- Carries and turns a butterfly disc in an 88 mm exhaust bore. Heights are from the bore's centre.
- Bushings of 14.0 mm bore stand at +48 to +80 and −48.5 to −68.5; the housing is closed below −69. The shaft enters from above through an 18.0 mm bore, before the upper bushing is fitted. A spring pulls it up against that bushing.
- The disc is 4.7 mm thick, reaches from −43.5 to +43.8 and slides in sideways, in the plane of the axis. Two M6x16 hexagon screws hold it at ±23; their socket needs 15.9 mm.
- A crank with a 13.9 mm bore sits at +103.5 to +111.5. Its 4 mm cross pin is at +107.5, 47 degrees anticlockwise from the screw-head side, seen from above.
- Loads: 3.2 kN square to the disc, 30 N m from the crank.
- It may run 450 K hotter than the iron housing.
- 1,500 a year.

The 18 mm entry sets the thickest possible middle: 17.5 mm, from −48 to +48. Its upper shoulder bears on the upper bushing; the lower one has 0.5 mm to spare, since 96 mm of steel grows about 0.48 mm over 450 K. The journals are 13.8 mm, for play in the 14 mm bushings.

A slot 4.8 mm wide and 92.8 mm long takes the disc. Flats 6.5 mm from the axis seat the screw heads and clear the socket. The screws pass through one half and thread into the other, which ties the halves together.

The worst section is at the screws: 1.6 kN × 35 mm on about 200 mm³ is 280 MPa, if the halves work as one. 420 stainless grows much like the iron. Annealed, it yields at about 345 MPa cold, but only at roughly 220 MPa at 470 °C, which is 450 K above a housing at 20 °C: an annealed shaft would bend when the brake shuts hot. So the bar is bought hardened and tempered to a yield of at least 700 MPa cold, which leaves roughly 370 MPa at that heat, a third more than the 280 MPa. It is tempered at about 600 °C, well above 470 °C, so that it doesn't soften in use. A housing warmer than 20 °C, with the shaft still 450 K above it, would eat into that margin; the brief gives no limit for the housing's heat. The shaft is turned from this bar, slotted and cross-drilled, and the journals are ground.

The model, in CadQuery:

```python
"""Shaft, of 420 stainless bar hardened and tempered to a yield of at least 700 MPa."""

from math import cos, radians, sin
import cadquery as cq

BORE = 88
SHAFT_D, MIDDLE_D, SHOULDER_Z, SHAFT_END = 13.8, 17.5, 48, -67  # its journals
CROSS_D = 4
SLOT_W = 4.8
DISC_SCREWS = (-23, 23)
HEAD_SEAT = 6.5
HEAD_ROOM = 15.875
HEADING = 40
AXIS_Z = 107.5
CRANK_T = 7.94
CRANK_ANGLE = 142


def polar(r, angle):
    return r * cos(radians(angle)), r * sin(radians(angle))


CRANK_Z = AXIS_Z - CRANK_T / 2


def turned(points):
    """The solid of a half section (radius, z) about Z."""
    return cq.Workplane("XZ").polyline(points).close().revolve(360, (0, 0, 0), (0, 1, 0))


SHAFT_TOP = CRANK_Z + CRANK_T
r, R = SHAFT_D / 2, MIDDLE_D / 2
SHAFT = [(r - 0.5, SHAFT_END), (r, SHAFT_END + 0.5), (r, -SHOULDER_Z), (R, -SHOULDER_Z), (R, SHOULDER_Z), (r, SHOULDER_Z), (r, SHAFT_TOP - 0.5), (r - 0.5, SHAFT_TOP)]
CROSS_ANGLE = -135  # of the cross pin to the crank's arm
CROSS_WAY = (*polar(1, HEADING + CRANK_ANGLE + CROSS_ANGLE), 0)

slot = cq.Workplane("XZ").slot2D(BORE + SLOT_W, SLOT_W, 90).extrude(MIDDLE_D, both=True)

seats = cq.Workplane("YZ", origin=(HEAD_SEAT, 0, 0)).pushPoints([(0, z) for z in DISC_SCREWS])
heads = seats.circle(HEAD_ROOM / 2).extrude(5)
clearances = seats.circle(3.3).extrude(-HEAD_SEAT)
screws = seats.circle(3).extrude(-MIDDLE_D)

cross_pin = (
    cq.Workplane(cq.Plane(origin=(0, 0, AXIS_Z), normal=CROSS_WAY))
    .circle(CROSS_D / 2)
    .extrude(SHAFT_D, both=True)
)

result = (
    turned([(0, SHAFT_END), *SHAFT, (0, SHAFT_TOP)])
    .cut(slot)
    .cut(heads)
    .cut(clearances)
    .cut(screws)
    .cut(cross_pin)
)
```
